The elbow of a robot carries two aluminium lugs, and can swing until one or the other meets a peg fixed in the lower arm. In a crash this peg is the piece to be sacrificed. All distances are from the arm's face.

- It is held in a 32 mm bore, 41 mm deep, in ductile iron, 148 mm from the elbow's axis.
- The lugs begin 32 mm out. The elbow's wall passes at 61 mm.
- A polyurethane buffer sleeve, 56 mm outside, 35 mm bore and 32 mm long, sits on it and has to stay on.
- It must not fold at 26 kN, the drive's peak (3,900 Nm).
- The lugs yield from about 57 kN, so it must fold well before that.
- The loaded forearm brings about 262 J.
- A loose 8 mm pin, pushed in from the elbow, must locate in its free end to set the zero.
- 150 are needed each year.

The window between 26 and 57 kN settles this part. The load acts about 43 mm out, and a plain 32 mm root would fold only at 32³ / 6 × 650 / 43 = 83 kN, after the lugs. So the peg gets a weak place of its own: a neck 22 mm across, between 2 and 20 mm from the arm. It folds at 22³ / 6 × 650 / 37 = 31 kN. Its 4 mm root radii spread the bend, and tough 42CrMo4 lets it bend; whether it takes 262 J must be tested. At the drive's peak the surface already yields a little.

The turned shank is 40 mm long and 0.03 mm over its bore. The 36 mm body carries the sleeve from 22 to 54 mm, behind a 42 mm head. The peg ends at 58 mm, 3 mm clear of the elbow, with an 8 mm reamed hole for the zero pin.

The part in CadQuery (millimetres):

```python
"""Elbow stop peg."""

import cadquery as cq

PEG_3_L = 58
DRILL_POINT = 0.3  # length of a 118 degree point, in diameters
ZERO_PIN_D = 8
ZERO_PIN_DEPTH = 14
PEG_GRIP = 0.03  # by which a peg's shank is larger than its seat
SEAT_D, SEAT_DEPTH = 32, 41
ARM_PEG_D, ARM_PEG_HEAD_D, ARM_PEG_HEAD = 36, 42, 4
PEG_NECK_D, PEG_NECK_Z, PEG_NECK_ROOT = 22, (2, 20), 4


def peg_shank():
    """From its end to its shoulder, at z = 0."""
    r, length = (SEAT_D + PEG_GRIP) / 2, SEAT_DEPTH - 1
    return [(0, -length), (r - 0.5, -length), (r, 2 - length), (r, 0)]


def arm_peg_profile(length):
    """The head keeps the buffer on."""
    r, head = ARM_PEG_D / 2, ARM_PEG_HEAD_D / 2
    return [
        *peg_shank(),
        (r - 0.5, 0),
        (r, 0.5),
        (r, length - ARM_PEG_HEAD),
        (head, length - ARM_PEG_HEAD),
        (head, length - 0.5),
        (head - 0.5, length),
        (0, length),
    ]


def neck():
    r, root = PEG_NECK_D / 2, PEG_NECK_ROOT
    z0, z1 = PEG_NECK_Z
    return (
        cq.Workplane("XZ")
        .moveTo(ARM_PEG_D, z0)
        .lineTo(r + root, z0)
        .tangentArcPoint((-root, root))
        .lineTo(r, z1 - root)
        .tangentArcPoint((root, root))
        .lineTo(ARM_PEG_D, z1)
        .close()
        .revolve(360, (0, 0, 0), (0, 1, 0))
    )


def zero_pin_hole(length):
    """A pin goes into it from the next link, when the arm stands at its zero."""
    r, floor = ZERO_PIN_D / 2, length - ZERO_PIN_DEPTH
    return (
        cq.Workplane("XZ")
        .polyline([(0, length), (r, length), (r, floor), (0, floor - DRILL_POINT * ZERO_PIN_D)])
        .close()
        .revolve(360, (0, 0, 0), (0, 1, 0))
    )


length = PEG_3_L

peg = (
    cq.Workplane("XZ")
    .polyline(arm_peg_profile(length))
    .close()
    .revolve(360, (0, 0, 0), (0, 1, 0))
    .cut(neck())
    .cut(zero_pin_hole(length))
)

result = peg
```
